- Closes the rear of a small dish airlock, which is flushed with nitrogen at 50 L/min, and carries the valve through which the old air leaves.
- Datum: the corner where the airlock's floor meets the chamber wall, x to the right, z up.
- The space to close is 218 mm wide, between two flat walls, and 205 mm high, from floor to ceiling. All four joints must be gas-tight.
- Check valve: M32 × 1.5 with 9 mm of thread, a sealing ring and a 41 mm hexagon. It is screwed in from behind and opens at 0.3 kPa.
- Nitrogen comes in through the ceiling at x 168, 29 mm in front of this part.
- Behind it, a valve block at x 100 to 146 reaches up to z 66, with hoses beside it.
- Room temperature outside, damp gas at times inside, wiped with dilute bleach.
- Yearly need: 80.

This is a plain wall with one valve in it, and what matters is that it seals. I rout it from 10 mm acrylic sheet, 218 × 205 mm, so that it can be cemented to the walls, floor and ceiling along its full edges.

The thickness comes from the valve. Its thread is 9 mm long, so 10 mm takes all of it and needs no boss or nut. The gas load hardly counts: 0.0003 × 218 × 205 = 13 N over the whole panel.

The threaded hole is at x 40, z 165. That puts the lowest corner of the valve's hexagon at about z 141, well above the valve block, so a spanner can reach it from behind. It also leaves 16 mm between the hexagon's corners and the chamber wall. Across the airlock the outlet is 128 mm from the nitrogen inlet.

CAD program (FreeCAD, mm):

```python
"""Airlock back, drawn lying on its rear face: x is the brief's x, y is the brief's z (up), and z here runs to the front."""

import FreeCAD as App
import Part
from FreeCAD import Vector

WALL = 10
COLUMN_W = 228
LOCK_W = COLUMN_W - WALL
LOCK_FLOOR = 90
LOCK_ROOF = 295
LOCK_OUTLET = (40, 165)
RELIEF_D = 32

back = Part.makeBox(LOCK_W, LOCK_ROOF - LOCK_FLOOR, WALL)
relief = Part.makeCylinder(RELIEF_D / 2, WALL + 2, Vector(*LOCK_OUTLET, -1))

result = back.cut(relief)
Part.show(result)
```
